- Makes the air jet that drives a vacuum ejector. Datum: the step in its housing, with z along the stream.
- Housing: 8 mm bore before the step, 14 mm bore after it. Supply air must not leak past into the 14 mm bore.
- A diffuser bears on the nozzle at z 1.5. Its 10 mm bore runs to z 13, then narrows to 5.8 mm over the next 6 mm.
- Drawn air enters through 7 mm holes in the diffuser's wall, centred on z 9.5, and must flow past the nozzle's tip.
- The nozzle must come out of the housing together with the diffuser.
- Supply: 6.5 bar, dry and filtered, peaks to 8. Use about 240 L/min of free air.
- 400 a year.

The air use fixes the throat. At 6.5 bar the flow is sonic, and a 1.95 mm hole passes 2.99 mm² x 198 m/s x 7.5 = 266 L/min, or about 240 with a tenth lost.

After 1.8 mm of parallel throat, the passage opens at 7 degrees a side to 3.2 mm. That is 2.7 times the area, so the jet expands to about 0.4 bar absolute before it leaves. The outside tapers to 4.4 mm at z 13.5, which leaves the drawn air a wide ring to flow through and a 0.6 mm rim at the tip.

Free-cutting brass suits such small bores. The body is turned, the exit cone is cut in the same lathe with a taper reamer of 14 degrees included angle, and the piece gets 3 µm of nickel.

A 7.94 mm spigot carries an O-ring of 1.5 mm cord, squeezed to 1.15. The 10.03 mm pilot presses into the diffuser with 0.03 mm, so pulling one brings both.

The model, in CadQuery:

```python
"""Drive nozzle."""

import math
import cadquery as cq

DRILL_POINT = 118
LEAD = 0.5  # lead-in at seats and pilots
CARTRIDGE_D = 14
INLET_BORE = 8
SLIDE_PLAY = 0.06
RING_DEPTH = 1.15
RING_GROOVE = 2
NOZZLE_D, NOZZLE_FEED_D, NOZZLE_SPIGOT, NOZZLE_FLANGE, NOZZLE_PILOT, NOZZLE_TIP = 1.95, 4, 7, 1.5, 4, 13.5
NOZZLE_TIP_D, NOZZLE_EXIT_D, NOZZLE_FLARE, NOZZLE_ROOT_D, NOZZLE_FEED_L = 4.4, 3.2, 14, 7, 13
NOZZLE_PRESS = 0.03  # the nozzle is pressed into the diffuser, and comes out of the housing with it
MIXER_BORE = 10


def tan(degrees):
    return math.tan(math.radians(degrees))


def turned(*points):
    """The half section (r, z) of a round piece."""
    return cq.Workplane("XZ").polyline(points).close()


spigot, flange, pilot = (INLET_BORE - SLIDE_PLAY) / 2, (CARTRIDGE_D - SLIDE_PLAY) / 2, (MIXER_BORE + NOZZLE_PRESS) / 2
root, groove, step = INLET_BORE / 2 - RING_DEPTH, -NOZZLE_SPIGOT / 2, NOZZLE_FLANGE + NOZZLE_PILOT
section = turned(
    (0, -NOZZLE_SPIGOT), (spigot - LEAD, -NOZZLE_SPIGOT), (spigot, LEAD - NOZZLE_SPIGOT),
    (spigot, groove - RING_GROOVE / 2), (root, groove - RING_GROOVE / 2), (root, groove + RING_GROOVE / 2), (spigot, groove + RING_GROOVE / 2),
    (spigot, 0), (flange - LEAD, 0), (flange, LEAD), (flange, NOZZLE_FLANGE), (pilot, NOZZLE_FLANGE), (pilot, step - LEAD), (pilot - LEAD, step),
    (NOZZLE_ROOT_D / 2, step), (NOZZLE_TIP_D / 2, NOZZLE_TIP), (0, NOZZLE_TIP))

feed_end = NOZZLE_FEED_L - NOZZLE_SPIGOT
bore = turned(
    (0, -NOZZLE_SPIGOT), (NOZZLE_FEED_D / 2, -NOZZLE_SPIGOT), (NOZZLE_FEED_D / 2, feed_end),
    (NOZZLE_D / 2, feed_end + (NOZZLE_FEED_D - NOZZLE_D) / 2 / tan(DRILL_POINT / 2)),
    (NOZZLE_D / 2, NOZZLE_TIP - (NOZZLE_EXIT_D - NOZZLE_D) / 2 / tan(NOZZLE_FLARE / 2)),
    (NOZZLE_EXIT_D / 2, NOZZLE_TIP),  # the jet expands here
    (0, NOZZLE_TIP))

nozzle = section.revolve(360, (0, 0, 0), (0, 1, 0)).cut(bore.revolve(360, (0, 0, 0), (0, 1, 0)))

result = nozzle
```
